Between the handle and the lid of a pool robot lies a cover over the pump. A repairer should have it off with two screws.

Datum: x = 0 on the large wheels' axle, y = 0 in the middle, z = 0 on the floor.
- **Deck:** a plane at z = 229.5 + 0.06x. 4.2 mm screws enter it at (124, ±121). Over the pump it is open: 92 mm to each side of the middle from x 10.5 to 54, and 110 mm from there to x 134.
- **Cable tray:** a plate 2.5 mm thick on the deck, ending at x 48.3. Hold the cover's front edge here without screws.
- **Lid:** its edge runs on each side through (30, 70), (79, 70), (99, 105) and (100, 170). The outsides must be flush: z 266 at the second point, 256 at the third. The lid covers everything behind that line.
- **Lid's hook:** 20 mm wide, behind the tray's edge. It swings back to x 54.5 and must stop there.

It sees sun, chlorine and parcel handling. 30,000 a year.

The cover is seen beside the lid, so it is ASA, which keeps its colour in the sun. A flat plate, 2.5 mm thick, lies on the deck. Two hollow shoulders of the same thickness rise from it beside the lid and carry on its surface.

Two tongues hold the front. Each is 2 mm thick and 32 wide and reaches 3 mm under the cable tray. The cover is lowered behind the tray and then slid forward under it, so only the rear needs screws. These sit on tabs that run back under the lid: out of sight when it is shut, free when it is open.

A notch in the front edge, 22 mm wide, gives the lid's hook its travel. Its rear edge at x 54.5 stops the hook, so that a hard push can't overbend the latch.

The shoulders sweep down to the tray with a 12 mm radius. The mould parts under the plate, and nothing needs a slide.

CAD program (FreeCAD, mm):

```python
"""Top cover. Comes off with two screws, to reach duct and impeller; two tongues hook its front under the cable tray"""

import FreeCAD as App
import Part
from FreeCAD import Vector
from math import hypot, radians, sin, sqrt, tan

WALL = 2.5
DRAFT = 0.6
SIDES = (-1, 1)
SCREW_HOLE = 4.5
SHELL = [(70, -58, 351, 181, 27, 29, 35, 40, 4, 8), (103, -49, 349, 180, 26, 29, 35, 40, 4, 8), (134, -38, 347, 178, 24, 28, 35, 40, 4, 8),
         (171, -23, 343, 171, 20, 28, 33, 39, 4, 8), (200, -11, 337, 163, 17, 27, 31, 38, 4, 8), (222, -2, 331, 153, 15, 27, 29, 36, 4, 8),
         (250, 10, 321, 137, 13, 26, 27, 34, 4, 8), (290, 28, 305, 111, 11, 24, 25, 32, 4, 8)]
WAIST_X = 130
DECK_Z, DECK_SLOPE = 229.5, 0.06
CREST = [(40, 264, 34, 54, 261, 231), (56, 272, 34, 54, 269, 240), (72, 275, 34, 54, 272, 243), (100, 276.5, 33, 60, 271, 245), (130, 277, 32, 72, 260, 246),
         (170, 275.5, 31, 80, 254, 247), (210, 272.5, 31, 78, 252.5, 248.5), (244, 268.5, 32, 72, 252.5, 250), (256, 270.5, 34, 68, 253, 250.5),
         (268, 277, 35, 64, 253, 251), (290, 281, 35, 64, 253.5, 252), (330, 281, 35, 64, 254, 253)]
BROW_X, BROW_LEAN, BROW_BLEND, BLEND_Y, TOP_EDGE_R = 48, 0.18, 12, (88, 124), 4
SEAM = [(30, 70), (79, 70), (99, 105), (100, 170)]
CATCH_X = 48.3
CATCH_HALF = 10
COVER_SCREW = (124, 121)


def inset(points, by):
    """The corners of an anticlockwise outline, moved in."""
    moved = []
    for k, p in enumerate(points):
        a = (Vector(*p) - Vector(*points[k - 1])).normalize()
        b = (Vector(*points[(k + 1) % len(points)]) - Vector(*p)).normalize()
        shift = Vector(-a.y - b.y, a.x + b.x, 0) * (by / (1 + a.dot(b)))
        moved.append((p[0] + shift.x, p[1] + shift.y))
    return moved


def prism(points, z0, z1, draft=0, by=0):
    """An anticlockwise outline, set in by `by`, from z0 to z1 and narrowing toward z1."""
    def ring(z, more):
        corners = [Vector(x, y, z) for x, y in inset(points, more)]
        return Part.makePolygon(corners + corners[:1])

    if not draft:
        return Part.Face(ring(z0, by)).extrude(Vector(0, 0, z1 - z0))
    return Part.makeLoft([ring(z0, by), ring(z1, by + abs(z1 - z0) * tan(radians(draft)))], True, True)


def across(points, y0=-250, y1=250):
    """A side profile in x and z, drawn across the robot."""
    corners = [Vector(x, y0, z) for x, z in points]
    return Part.Face(Part.makePolygon(corners + corners[:1])).extrude(Vector(0, y1 - y0, 0))


def below(x, z, slope):
    """All that lies under a slope through x, z."""
    return across([(-150, z + slope * (-150 - x)), (-150, -300), (450, -300), (450, z + slope * (450 - x))])


def between(rows, at):
    """A row of a table at any first value, on curves that never overshoot."""
    rates = [[(v - u) / (b[0] - a[0]) for u, v in zip(a, b)] for a, b in zip(rows, rows[1:])]
    slopes = [rates[0], *([2 * p * q / (p + q) if p * q > 0 else 0 for p, q in zip(a, b)] for a, b in zip(rates, rates[1:])), rates[-1]]
    k = min(max(sum(row[0] <= at for row in rows) - 1, 0), len(rows) - 2)
    h = rows[k + 1][0] - rows[k][0]
    t = (at - rows[k][0]) / h
    return [(1 + 2 * t) * (1 - t) ** 2 * a + t * (1 - t) ** 2 * h * p + t * t * (3 - 2 * t) * b + t * t * (t - 1) * h * q
            for a, b, p, q in zip(rows[k], rows[k + 1], slopes[k], slopes[k + 1])][1:]


def arc(centre, start, end):
    """The short arc about a centre."""
    middle = centre + ((start + end) * 0.5 - centre).normalize() * (start - centre).Length
    return Part.Arc(start, middle, end).toShape()


def plan(z, row, by=0):
    """Eight arcs, anticlockwise from the near side: bowed sides and ends, and round corners; set in by `by`."""
    x0, x1, half, bow0, bow1, r0, r1, in0, in1 = row
    points = [Vector(x, y, z) for x, y in (
        (x0 + bow0, in0 - half), (WAIST_X, -half), (x1 - bow1, in1 - half), (x1, 0),
        (x1 - bow1, half - in1), (WAIST_X, half), (x0 + bow0, half - in0), (x0, 0))]
    sides = [Part.Circle(*(points * 2)[k:k + 3]) for k in (0, 2, 4, 6)]
    corners = []
    for k, radius in enumerate((r1, r1, r0, r0)):
        a, b = sides[k], sides[(k + 1) % 4]
        # the corner's centre lies at a known distance from the centres of both sides
        line = b.Center - a.Center
        along = ((a.Radius - radius) ** 2 - (b.Radius - radius) ** 2 + line.Length ** 2) / (2 * line.Length)
        off = sqrt((a.Radius - radius) ** 2 - along ** 2)
        line.normalize()
        square = Vector(-line.y, line.x, 0)
        corner = points[(2 * k + 2) % 8]
        centre = min([a.Center + line * along + square * (s * off) for s in SIDES], key=lambda p: (p - corner).Length)
        start, end = [centre + (centre - side.Center).normalize() * (radius - by) for side in (a, b)]
        corners.append((centre, start, end))
    arcs = []
    for k in range(4):
        centre, start, end = corners[k]
        arcs += [arc(sides[k].Center, corners[k - 1][2], start), arc(centre, start, end)]
    return arcs


def envelope(by=0):
    """The shell's outer form, run on past its edges; `by` inside it."""
    rings = []
    for z in range(SHELL[0][0], SHELL[-1][0] + 1, 22):
        lean = (between(SHELL, z - 5)[2] - between(SHELL, z + 5)[2]) / 10
        rings.append(Part.Wire(plan(z, between(SHELL, z), by * hypot(1, lean))))
    return Part.makeLoft(rings, True, False, False, 8)


def deck(x):
    return DECK_Z + DECK_SLOPE * x


def under_deck(lift=0):
    return below(0, DECK_Z + lift, DECK_SLOPE)


def crest_height(x, y):
    crown, spine, valley, flank, rim = between(CREST, x)
    t = min(max((abs(y) - spine) / (valley - spine), 0), 1)
    low = flank - (flank - rim) * (abs(y) / 135) ** 2.3
    return low + (crown - 2 * (y / 40) ** 2 - low) * (1 - t) ** 3 * (1 + 3 * t)


def crest(by=0):
    """The top of lid and cover: a spine between two hollow flanks; `by` under it."""
    half, rings = (14, 26, 33, 38, 43, 49, 56, 65, 78, 95, 113, 133, 156), []
    stations = [float(y) for y in (*(-v for v in half[::-1]), 0, *half)]
    for x in range(40, 341, 12):
        points = []
        for y in stations:
            dx, dy = crest_height(x + 0.5, y) - crest_height(x - 0.5, y), crest_height(x, y + 0.5) - crest_height(x, y - 0.5)
            step = by * sqrt(1 + dx * dx + dy * dy) / (1 + dy * dy)
            points.append(Vector(x, y + step * dy, crest_height(x, y) - step))
        feet = [Vector(x, s * 170, 190) for s in SIDES]
        top = Part.BSplineCurve()
        top.interpolate(Points=points, Parameters=stations)
        rings.append(Part.Wire([top.toShape(), Part.LineSegment(points[-1], feet[1]).toShape(),
                                Part.LineSegment(feet[1], feet[0]).toShape(), Part.LineSegment(feet[0], points[0]).toShape()]))
    return Part.makeLoft(rings, True, False, False, 8)


def behind_brow(by=0):
    """All that lies behind the steep front of lid and cover."""
    return across([(BROW_X + by + BROW_LEAN * (z - DECK_Z), z) for z in (180, 300)] + [(400, 300), (400, 180)])


def top_form(shell, by=0):
    """Lid and cover as one body, run on down into the shell."""
    form = crest(by).common(shell).common(behind_brow(by)).Solids[0]
    if not by:
        top = max(form.Faces, key=lambda f: f.CenterOfMass.z)
        form = form.makeFillet(TOP_EDGE_R, top.Edges)
    return form


def shoulder_blends():
    """The hollow sweep from each shoulder down onto the cable tray."""
    z = deck(BROW_X) + WALL + 0.2
    x = BROW_X + BROW_LEAN * (z - DECK_Z)
    back, on = Vector(-1, 0, -DECK_SLOPE).normalize(), Vector(BROW_LEAN, 0, 1).normalize()
    centre = Vector(x, -170, z) + (back + on).normalize() * (BROW_BLEND / sin(back.getAngle(on) / 2))
    hollow = Part.makeCylinder(BROW_BLEND, 340, centre, Vector(0, 1, 0))
    width = BLEND_Y[1] - BLEND_Y[0]
    return [Part.makeBox(8.2, width, 10.5, Vector(x - 6.2, y, z - 3)).cut(hollow) for y in (-BLEND_Y[1], BLEND_Y[0])]


def shoulder(side, by=0, draft=0):
    """The plan of one shoulder of the top cover, beside the lid's nose."""
    corners = [*SEAM, (SEAM[0][0], SEAM[-1][1])]
    return prism(corners if side > 0 else [(x, -y) for x, y in corners[::-1]], 225, 290, draft, by)


def under_blends():
    """The cable tray's room under the top cover's blends."""
    x = CATCH_X + 0.1
    return under_deck(WALL + 0.2).common(across([(20, 230), (x + 6 * tan(radians(DRAFT)), 230), (x, 236), (20, 236)], -170, 170))


x, y = COVER_SCREW
shell = envelope()

plate = shell.common(under_deck(WALL + 0.1)).cut(under_deck(0.1)).common(behind_brow())
plate = plate.common(prism([(-20, -170), (SEAM[3][0] - 0.3, -170), (SEAM[3][0] - 0.3, -y - 8), (x + 8, -y - 8), (x + 8, -y + 8), (106, -y + 14), (106, y - 14), (x + 8, y - 8), (x + 8, y + 8),
                            (SEAM[3][0] - 0.3, y + 8), (SEAM[3][0] - 0.3, 170), (-20, 170)], 220, 250))
for s in SIDES:
    plate = plate.cut(shoulder(s, 1.5).common(behind_brow(1.5)))

outside, inside = top_form(shell), top_form(envelope(WALL), WALL)
shoulders = [outside.common(shoulder(s, 0, 1)).cut(under_deck(0.1)).cut(inside.common(shoulder(s, WALL, 1))) for s in SIDES]
ceiling = crest(TOP_EDGE_R)
blends = [blend.common(ceiling).cut(under_blends()).cut(under_deck(0.1)) for blend in shoulder_blends()]
catches = [across([(u, deck(u) + rise) for u, rise in ((CATCH_X - 3, 0.1), (CATCH_X - 3, -1.9), (CATCH_X + 5, -1.9), (CATCH_X + 5, 0.1))], *sorted((s * 14, s * 46))) for s in SIDES]
screw_pads = [Part.makeCylinder(5, 1.5, Vector(x, s * y, deck(x) + 1.5)) for s in SIDES]

cover = plate.fuse(shoulders + blends).fuse(catches).fuse(screw_pads)
cover = cover.cut(Part.makeBox(6.5, 2 * CATCH_HALF + 2, 20, Vector(BROW_X, -CATCH_HALF - 1, 225)))     # the notch ends the latch's travel
for s in SIDES:
    cover = cover.cut(Part.makeCylinder(SCREW_HOLE / 2, 25, Vector(x, s * y, 220)))

result = cover.removeSplitter()
Part.show(result)
```
